- Holds one end of a wire handle on the rim of a baking pan, and lets it swing half a turn.
- Datum: upper face of the pan's flange; x outward from the pan's centre.
- Flange: aluminium, 1.8 mm thick, its edge at x = 80.5 mm, straight over about 56 mm. It has two 2.1 mm holes at x = 77.3 mm, 32 mm apart, for 2 mm rivets.
- Handle: 3 mm wire whose end points outward, its axis 5.7 mm above the flange. The legs' outer faces are at x = 70.3 mm.
- Load: 25 N upward, plus a light outward push from the sprung wire.
- Turned upside down, the pan stands on its two ears.
- 180 °C, washing.
- Two per pan: 100,000 a year.

This is a small angle bracket made in large numbers, so I stamp it from 0.8 mm stainless 304 strip in a progressive die: pierce, notch, bend, cut off.

The upright stands at x = 73.1 mm, 2.8 mm outside the handle's legs, and the foot runs outward to the flange's edge, where the rivets can be reached. The inside bend radius is one thickness.

- **Pivot:** a 3.6 mm hole gives the 3 mm wire room to swing. The upright is 9.5 mm high, which leaves 2 mm of metal above the hole. At 25 N that strip shears at about 8 MPa.
- **Foot:** the pull acts about 4 mm inside the rivets. Spread over the 54 mm length, 25 × 4/(54 × 0.8²/6) is only 17 MPa.
- **Length:** 54 mm takes both rivets with metal to spare and gives the upturned pan two long, straight edges to stand on. Corners are rounded to 2 mm for the hands.

The model, in CadQuery:

```python
"""Ear, drawn upside down, as on the upturned pan: the upright points to -z. z = 0 against the pan's flange, x = 0 at the inner face of the upright."""

import cadquery as cq

LEDGE_X = 80.5
EAR_T, EAR_L, EAR_H, EAR_CORNER_R, EAR_X, EAR_HOLE_D, PIVOT_Z = 0.8, 54, 9.5, 2, 73.1, 3.6, 3.8
RIVET_HOLE_D = 2.1
RIVET_X = 77.3
RIVET_PITCH = 32

ear = (
    cq.Workplane("XZ")
    .polyline([
        (0, 0),
        (LEDGE_X - EAR_X, 0),
        (LEDGE_X - EAR_X, -EAR_T),
        (EAR_T, -EAR_T),
        (EAR_T, -EAR_H),
        (0, -EAR_H),
    ])
    .close()
    .extrude(EAR_L / 2, both=True)
)

# bend, outside and inside
ear = ear.edges(cq.selectors.NearestToPointSelector((0, 0, 0))).fillet(2 * EAR_T)
ear = ear.edges(cq.selectors.NearestToPointSelector((EAR_T, 0, -EAR_T))).fillet(EAR_T)

# free corners of the upright and the flange
ear = ear.edges("(|X and <Z) or (|Z and >X)").fillet(EAR_CORNER_R)

pivot_hole = (
    cq.Workplane("YZ")
    .center(0, PIVOT_Z - EAR_H)
    .circle(EAR_HOLE_D / 2)
    .extrude(2 * EAR_T, both=True)
)
rivet_holes = (
    cq.Workplane("XY")
    .center(RIVET_X - EAR_X, 0)
    .pushPoints([(0, -RIVET_PITCH / 2), (0, RIVET_PITCH / 2)])
    .circle(RIVET_HOLE_D / 2)
    .extrude(2 * EAR_T, both=True)
)

result = ear.cut(pivot_hole).cut(rivet_holes)
```
